A 32 mm cable conduit crosses a robot's wrist in a free loop, and must be held where it lands on the wrist housing. Design the bracket for its clip.

Datum: the wrist's pitch axis and the flat near face of the housing. Two M6 threads, 14 deep, lie in that face 168 and 196 ahead of the axis and 4 above it. There the face is flat from 35 below the axis to 50 above. The clip is held by one M6 screw, which fitters must be able to drive from above without holding a nut. Its seat is 197 ahead, 76 out from the face and 32 up, and it slopes down and outward by 15°, so that the conduit leaves in line with its loop.

Allow 50 N at the clip in any direction, reversing with every lift, eight a minute. 300 a year.

An angle cut by laser from 4.76 mm S235 and bent once reaches the clip's seat. Its foot lies flat on the housing and carries two 6.6 mm holes. The flange leaves the top at 52 mm above the axis and slopes down by 15°, so the bend gives the clip its angle and no wedge is needed. The flange is 92 mm long, which leaves 13 mm of plate beyond the clip's screw.

The clip's thread is tapped straight into the flange. At 4.76 mm it has nearly five turns of M6, enough for a clip, and no nut has to be held underneath.

With 50 N at 76 mm the moment is 3.8 N m. Across the foot's two holes, 38.8 mm of the 52 mm width remains, which gives 26 MPa. The inside bend radius is 6 mm, more than the plate's thickness. The piece is tumbled, so that no edge cuts the conduit, and zinc plated.

The model, in CadQuery:

```python
"""Wrist bracket. The origin lies on the pitch axis, 110 inside the housing's near face, which looks to -y. Ahead is -x, and z is up."""

import math
import cadquery as cq

T5 = 4.76
CLEARANCE = {3: 3.4, 4: 4.5, 5: 5.5, 6: 6.6, 8: 9, 10: 11, 12: 13.5, 16: 17.5, 20: 22}
WRIST_OUT = 110
WRIST_BRACKET_X, WRIST_BRACKET_WIDTH, WRIST_BRACKET_TOP, WRIST_FLANGE, WRIST_FLANGE_DROOP = -182, 52, 52, 92, 15
WRIST_CLIP = (-197, 79)  # x, and along the flange

BRACKET_SCREWS = [(WRIST_BRACKET_X + x, 4) for x in (-14, 14)]
droop = math.radians(WRIST_FLANGE_DROOP)
FLANGE_TOP = cq.Plane(
    origin=(0, -WRIST_OUT, WRIST_BRACKET_TOP),
    xDir=(1, 0, 0),
    normal=(0, -math.sin(droop), math.cos(droop)),
)

# The section of the bent plate, in y and z
tip_top = FLANGE_TOP.toWorldCoords((0, -WRIST_FLANGE, 0))
tip_bottom = FLANGE_TOP.toWorldCoords((0, -WRIST_FLANGE, -T5))
inner_corner = (-WRIST_OUT - T5, WRIST_BRACKET_TOP - T5 * (1 + math.sin(droop)) / math.cos(droop))
WRIST_BRACKET = [
    (-WRIST_OUT, -8),
    (-WRIST_OUT, WRIST_BRACKET_TOP),
    (tip_top.y, tip_top.z),
    (tip_bottom.y, tip_bottom.z),
    inner_corner,
    (-WRIST_OUT - T5, -8),
]

bracket = (
    cq.Workplane("YZ", origin=(WRIST_BRACKET_X, 0, 0))
    .polyline(WRIST_BRACKET)
    .close()
    .extrude(WRIST_BRACKET_WIDTH / 2, both=True)
)

# The bend
bracket = bracket.edges("|X and >Z").fillet(T5 + 6)
bracket = bracket.edges(cq.selectors.NearestToPointSelector((WRIST_BRACKET_X, *inner_corner))).fillet(6)

# Screw holes
bracket = (
    bracket.copyWorkplane(cq.Workplane("XZ", origin=(0, -WRIST_OUT - T5, 0)))
    .pushPoints(BRACKET_SCREWS)
    .hole(CLEARANCE[6], T5)
)

# Clip screw hole, tapped M6
bracket = (
    bracket.copyWorkplane(cq.Workplane(FLANGE_TOP))
    .pushPoints([(WRIST_CLIP[0], -WRIST_CLIP[1])])
    .hole(6, T5)
)

result = bracket
```
